The lifting ram of a pallet truck stands in front of the fork frame's top tube and has to pull that tube up. Two equal arms, one each side of the ram's eye, bridge the distance. Design the arm.

Take the tube's top front edge as datum. The tube is 60 square with its corners rounded to a radius of 10, so the datum is where the two faces would meet. The ram's pin, 16 in diameter, is 66 forward and 85 up. The eye is 15 thick and the arms stand 16 apart. Below the pin the ram's barrel, 55 across and centred under it, comes up to 43 below the pin when the forks are down. The ram's rod, 40 across, ends in a shoulder 26 below the pin. A roof passes 60 above the pin.

The ram can push with 15.1 kN before its relief valve opens. It lifts several times an hour, indoors. Quantity 240 a year.

Each arm takes half of 15.1 kN, about 7.5 kN, upward at the end of a 66 mm reach. That is bending in one plane, so I cut it from 10 mm S355 plate by laser and weld it to the tube.

It grips the tube on two faces, reaching 50 mm down the front and 49 along the top. The tube's rounded corner takes 10 off each, so 40 and 39 mm touch and can be welded. A weld on one face alone would be peeled by the moment.

From there it leans forward to the pin. The most heavily stressed place is the throat behind the eye, 45 across. With a lever of 48 mm the moment is 360 N m and the bending stress 107 MPa; direct pull adds about 14. That suits S355 under repeated lifts.

The lower edge is hollowed so that about 7 mm stays free beside the barrel with the forks down. The head is 42 high round the 16 mm bore and ends 21 above the pin, well under the roof, and 21 below it, 5 clear of the rod's shoulder. The bore is reamed together with its twin after welding, so that the pin goes through both.

The part in build123d (millimetres):

```python
"""Neck: the arm from the tube to the ram's pin.

x runs rearward and z up; the tube's top front edge, the datum, lies at x = -29, z = 470. y = 0 is the middle of the plate."""

from build123d import *

BACK_X = 45
BACK_T = 12
TUBE = 60
TUBE_TOP = 470
LUG_T = 10
JOINT_D = 16
RAM_X = -95
RAM_HEAD = 555
COVER_T = 2


def outline(*points, mode=Mode.ADD):
    """Draws a polygon in the open sketch; a third number rounds that corner."""
    corners = [p[:2] for p in points]
    turning = sum(a[0] * b[1] - a[1] * b[0] for a, b in zip(corners, corners[1:] + corners[:1]))
    face = Face(Wire.make_polygon(corners if turning > 0 else corners[::-1]))
    for x, y, *radius in points:
        if radius:
            face = face.fillet_2d(radius[0], [face.vertices().sort_by_distance((x, y, 0))[0]])
    add(face, mode=mode)


def holes(d, *points):
    with Locations(*points):
        Circle(d / 2, mode=Mode.SUBTRACT)


FRAME_X = BACK_X - COVER_T - BACK_T

front = FRAME_X - TUBE
with BuildPart() as part:
    with BuildSketch(Plane.XZ):
        outline((front, TUBE_TOP - 50), (front, TUBE_TOP), (20, TUBE_TOP), (20, TUBE_TOP + 24, 10), (RAM_X + 55, RAM_HEAD + 21, 30), (RAM_X - 21, RAM_HEAD + 21, 19),
                (RAM_X - 21, RAM_HEAD - 21, 19), (RAM_X + 30, RAM_HEAD - 21, 8), (front - 16, TUBE_TOP - 50, 6))
        holes(JOINT_D, (RAM_X, RAM_HEAD))
    extrude(amount=LUG_T / 2, both=True)

result = part.part
```
